Four wheels a year carry a small indoor display cart and are in plain view. Each takes a bought rubber tyre and must come off its axle with one hex key.

Take the hub's inner face as datum; it runs beside a bush's flange. The 6 mm axle ends 19.1 mm out and is tapped M3, 9 mm deep. The driven axle has a loose cross pin at each end, 2 × 10 mm, 3.5 mm out. The tyre lies from 1.6 to 23.6 mm. Its bore is 30 mm, widened to 32.1 mm over the outermost 1.5 mm. Its inner side wall is 1.5 mm thick, with a 16 mm eye. The wheel carries 30 N and up to 0.16 N m.

The wheel is printed in PA12 and dyed, as four don't pay for a mould. Its 29.9 mm rim slips into the tyre and is glued. A 32 mm lip outside fills the tyre's recess and stands 0.5 mm proud. The 14 mm hub passes through the tyre's eye to the bush.

An M3 × 10 screw clamps a 3 mm floor in the hub against the axle's end, and its head sits in a recess. The last 4 mm of the bore are widened to 6.5 mm, so the drill that sizes it can run out.

A slot across the inner face takes the cross pin. It is 5.5 mm deep, 1 mm more than the pin needs, so the axle's end seats first. The hub closes it at both ends, so the pin can't fall out. At 0.16 N m the pin presses on the nylon with about 5 MPa. Between five spokes the face is sunk 0.8 mm for looks.

The part in CadQuery (millimetres):

```python
"""Wheel."""

import cadquery as cq

CHASSIS_W = 108
M3_CLEAR = 3.4
TYRE_W = 22
TYRE_BORE = 30
TYRE_WEB = 1.5
OVER_TYRES = 160
TYRE_Y = OVER_TYRES / 2 - TYRE_W
RIM_D, RIM_LIP, RIM_PROUD, RIM_WALL, HUB_D, SPOKES = 32, 2, 0.5, 2, 14, 5
AXLE_BAR = 6
AXLE_PLAY = 0.4
HUB_FLOOR = 3
HUB_RECESS_D = 6.4
HUB_RECESS = 2
HUB_RELIEF = 4
DOG_D = 2
DOG_L = 10
DOG_INSET = 3.5
BUSH_T = 2
HUB_Y = CHASSIS_W / 2 + BUSH_T + AXLE_PLAY  # the hubs' inner faces
AXLE_HALF = OVER_TYRES / 2 + RIM_PROUD - HUB_RECESS - HUB_FLOOR
PRINT_PLAY = 0.25
LEAD_IN = 0.5
RIM_FACE, HUB_DEPTH = OVER_TYRES / 2 + RIM_PROUD - HUB_Y, AXLE_HALF - HUB_Y  # from the hub's inner face

back = TYRE_Y + TYRE_WEB - HUB_Y

rim = cq.Workplane("XY", origin=(0, 0, back)).circle(TYRE_BORE / 2 - 0.05).extrude(RIM_FACE - back)
lip = cq.Workplane("XY", origin=(0, 0, RIM_FACE)).circle(RIM_D / 2).extrude(-RIM_LIP)
cavity = (
    cq.Workplane("XY", origin=(0, 0, back))
    .circle(TYRE_BORE / 2 - RIM_WALL)
    .extrude(RIM_FACE - back - 2 * RIM_WALL)
)
hub = cq.Workplane("XY").circle(HUB_D / 2).extrude(RIM_FACE - RIM_WALL)
wheel = rim.union(lip).faces(">Z").edges().fillet(1).cut(cavity).union(hub)

# the face is dished between the spokes
dish = (
    cq.Sketch()
    .circle(RIM_D / 2 - RIM_LIP)
    .circle(HUB_RECESS_D / 2 + 1.5, mode="s")
    .parray(RIM_D / 4, 0, 360, SPOKES)
    .rect(RIM_D / 2, 2.5, mode="s")
    .reset()
)
wheel = wheel.cut(cq.Workplane("XY", origin=(0, 0, RIM_FACE)).placeSketch(dish).extrude(-0.8))

wheel = wheel.faces("<Z").workplane().cskHole(AXLE_BAR, AXLE_BAR + 2 * LEAD_IN, 90, depth=HUB_DEPTH)
relief = cq.Workplane("XY", origin=(0, 0, HUB_DEPTH)).circle(AXLE_BAR / 2 + PRINT_PLAY).extrude(-HUB_RELIEF)
wheel = wheel.cut(relief)  # the drill runs out here
dog_slot = cq.Workplane("XY").rect(DOG_L + 2 * PRINT_PLAY, DOG_D + PRINT_PLAY).extrude(DOG_INSET + DOG_D)
wheel = wheel.cut(dog_slot)
wheel = (
    wheel.faces(">Z")
    .workplane(origin=(0, 0, RIM_FACE))
    .cboreHole(M3_CLEAR, HUB_RECESS_D, HUB_RECESS, depth=HUB_RECESS + HUB_FLOOR)
)

result = wheel
```
